A street sweeper needs a tank with at least 10 usable litres of water for laying dust. It stands on a steel shelf in a space 270 wide and 294 long. Measured from the space's front left corner, as seen from the front, at shelf level, a vented push-in filler cap for a 44 hole sits 132 to the right, 197 back and 353 up, just above a hood with a 70 opening. A push-in outlet for a 12 hole, with a flange 20 across, faces left at 52 back and 36 up. A padded strap, 30 wide, crosses the top 107 back. The tank meets jolts, sun and frost, and 200 are made a year.

Rotational moulding makes a hollow, seamless tank with a cheap mould, which suits 200 a year. HDPE moulds well this way and bears jolts in the cold. The process scatters in size, so the body is 250 x 282 and leaves 6 free at each end.

At 230 high with 4 mm walls it holds about 14.4 litres. Some 1.9 stay below the outlet, so about 12.5 can be used. The outlet cannot sit lower: the edges are rounded by 25 so that the plastic flows evenly into them, and the outlet's flange, reaching down to 26, needs the flat above that curve.

A neck 64 across rises from the flat top through the hood, so the tank is filled from outside and the strap has a level seat. The 44 and 12 holes are cut after moulding, which gives the push-in fittings clean edges.

CAD program (CadQuery, mm):

```python
"""Tank. x runs to the right as seen from the front, y back and z up; the space's front left corner, at shelf level, is at (21, 683, 543)."""

import cadquery as cq

PLATE = 3

UPPER_DECK = 540
TANK, TANK_H, TANK_WALL, TANK_R = (28, 278, 689, 971), 230, 4, 25  # 6 of room at each end, for the moulding's scatter
TANK_Z = UPPER_DECK + PLATE
NECK, NECK_D, NECK_TOP, FILLER_D = ((TANK[0] + TANK[1]) / 2, 880), 64, 896, 44
OUTLET_AT = (TANK[0], 735, TANK_Z + 36)
OUTLET_D = 12


def tank_form(inset):
    x0, x1, y0, y1 = TANK
    top = TANK_Z + TANK_H
    neck = (
        cq.Workplane("XY", origin=(*NECK, top - 10))
        .circle(NECK_D / 2 - inset)
        .extrude(NECK_TOP - inset - (top - 10))
        .faces(">Z")
        .edges()
        .fillet(8 - inset)
    )
    return (
        cq.Workplane("XY", origin=(x0 + inset, y0 + inset, TANK_Z + inset))
        .box(x1 - x0 - 2 * inset, y1 - y0 - 2 * inset, TANK_H - 2 * inset, centered=False)
        .edges()
        .fillet(TANK_R - inset)
        .union(neck)
        .edges(cq.selectors.NearestToPointSelector((*NECK, top - inset)))
        .fillet(8 + inset)
    )


filler = cq.Workplane("XY", origin=(*NECK, NECK_TOP)).circle(FILLER_D / 2).extrude(-8)
outlet = cq.Workplane("YZ", origin=OUTLET_AT).circle(OUTLET_D / 2).extrude(8)

result = tank_form(0).cut(tank_form(TANK_WALL)).cut(filler).cut(outlet)
```
